- A turning grip on a small handwheel needs something to run on.
- Datum: the wheel's flat rear face, with an M5 thread 7 mm deep.
- An M5 x 25 cap screw, head 8.5 mm across, holds the part to the wheel and keeps the grip on.
- Grip: 12 mm outside diameter, 24 mm long, bore 7.2 mm. The length of bore between wheel side and screw head is 18.2 mm; the other 5.8 mm is a recess 9.5 mm across for the head.
- The grip must turn freely with the screw fully tight, and must not scrape the wheel.
- Load: 20 N sideways, halfway along the grip.
- Hands, oil and grinding dust.
- 600 a year.

If the screw clamped the grip itself, the grip could not turn. The axle is therefore a bush that takes the clamping force, while the grip runs on its outside.

It is 7 mm in diameter, 0.2 mm under the grip's bore. A foot 11 mm across and 1 mm thick keeps the grip off the wheel. The overall length is 19.5 mm, which leaves 18.5 mm between foot and screw head for the grip's 18.2 mm of bore: 0.3 mm of end play. The screw still enters the wheel by 5.5 mm.

The wide foot also steadies the axle. The 20 N load tips it with about 260 N mm, while a 2 kN screw acting at 5.5 mm resists 11,000 N mm.

It is turned from free-cutting bar in one chucking, drilled 5.2 mm for the screw, and blackened.

The part in CadQuery (millimetres):

```python
"""Handle axle."""

import cadquery as cq

STUD_D, STUD_L, STUD_HOLE, STUD_FOOT_D, STUD_FOOT_L = 7, 19.5, 5.2, 11, 1  # a bush that an M5 screw clamps to the rim

bush = (
    cq.Workplane("XY")
    .circle(STUD_FOOT_D / 2)
    .extrude(STUD_FOOT_L)
    .faces(">Z")
    .workplane()
    .circle(STUD_D / 2)
    .extrude(STUD_L - STUD_FOOT_L)
    .faces(">Z")
    .workplane()
    .hole(STUD_HOLE)
)

result = bush
```
